For the roller brush drive of a robot vacuum cleaner, please design the small pulley on the motor's shaft.

The belt is a 2GT type, 2 mm pitch and 6 mm wide, running 8 to 14 mm from the motor's face. The other pulley has 36 teeth at 43.3 mm centre distance and already guides the belt's outer edge; the inner edge is yours to guide. The roller must turn at a third of the motor's speed.

The shaft is 3.17 mm, knurled, and ends 14.6 mm from the motor's face. Screw heads reach 4.4 mm from that face, and the cover begins at 15.6 mm.

The motor runs at 5,400 rpm and gives up to 0.055 N m when hair drags on the brush. The housing is closed and unlubricated. 100,000 a year.

A third of the speed with a 36-tooth partner means 12 teeth. The pitch radius is then 3.82 mm, so the belt pulls with 0.055 / 0.00382 = 14 N. It wraps about 160 degrees, which puts five teeth in mesh at under 3 N each. That is light work for acetal, which also runs dry against the belt.

It is injection moulded, teeth and all, and gated on its flange, away from the teeth.

The toothed part is 6.4 mm long and 7.1 mm across. A single flange, 1 mm thick and 1 mm higher than the teeth, guides the inner edge. The other pulley does the rest, so a second flange, which would need a split mould, isn't required. The 3.13 mm bore presses onto the knurled shaft over the full 7.4 mm, and a 0.3 mm chamfer at the flange starts it straight. About 1.2 mm of plastic remains under the tooth grooves.

The grooves are 0.75 mm deep, with a radius of 0.6 mm at the bottom. That makes them 1.2 mm wide where the belt's teeth, rounded to a radius of 0.555 mm, measure 1.11 mm. With a radius of 0.5 mm they would be only 1.04 mm wide there, and the belt would ride high on the pulley. The grooves' lips are rounded by 0.15 mm, to clear the roots of the belt's teeth. The 36-tooth pulley runs the same belt, so the same 0.6 mm radius and 0.15 mm lips are asked of its designer.

The model, in CadQuery:

```python
"""Motor pulley. z = 0 is the flange's end, which is pressed on to 6.8 mm from the motor's face; z points away from the motor."""

import math
import cadquery as cq

LEAD_IN = 0.3
GRIP = 0.04
BRUSH_SHAFT = 3.17
BELT_PITCH = 2
BELT_W = 6
PULLEY_TEETH = (12, 36)

teeth = PULLEY_TEETH[0]
hole = BRUSH_SHAFT

r = teeth * BELT_PITCH / (2 * math.pi) - 0.25

# 0.75 deep; the belt's teeth are rounded to 0.555
slope = math.asin((0.75 - 0.6) / 1.15)  # of the groove's sides, tangent to circles of radius 0.6 and 0.75
x0, y0 = r - 0.15 - 0.6 * math.sin(slope), 0.6 * math.cos(slope)
x1, y1 = r + 1 - 0.75 * math.sin(slope), 0.75 * math.cos(slope)
groove = (
    cq.Workplane("XY", origin=(0, 0, 1))
    .moveTo(x1, y1)
    .lineTo(x0, y0)
    .threePointArc((r - 0.75, 0), (x0, -y0))
    .lineTo(x1, -y1)
    .close()
    .extrude(BELT_W + 0.4)
)

part = cq.Workplane("XY", origin=(0, 0, 1)).circle(r).extrude(BELT_W + 0.4)
for k in range(teeth):
    part = part.cut(groove.rotate((0, 0, 0), (0, 0, 1), 360 * k / teeth))
part = (
    part.edges("|Z")
    .filter(lambda e: math.hypot(e.Center().x, e.Center().y) > r - 0.01)
    .fillet(0.15)  # the grooves' lips
)

part = part.union(cq.Workplane("XY").circle(r + 1).extrude(1))
part = part.cut(cq.Workplane("XY").circle((hole - GRIP) / 2).extrude(BELT_W + 1.4))
part = part.faces("<Z").edges(cq.selectors.RadiusNthSelector(0)).chamfer(LEAD_IN)

result = part
```
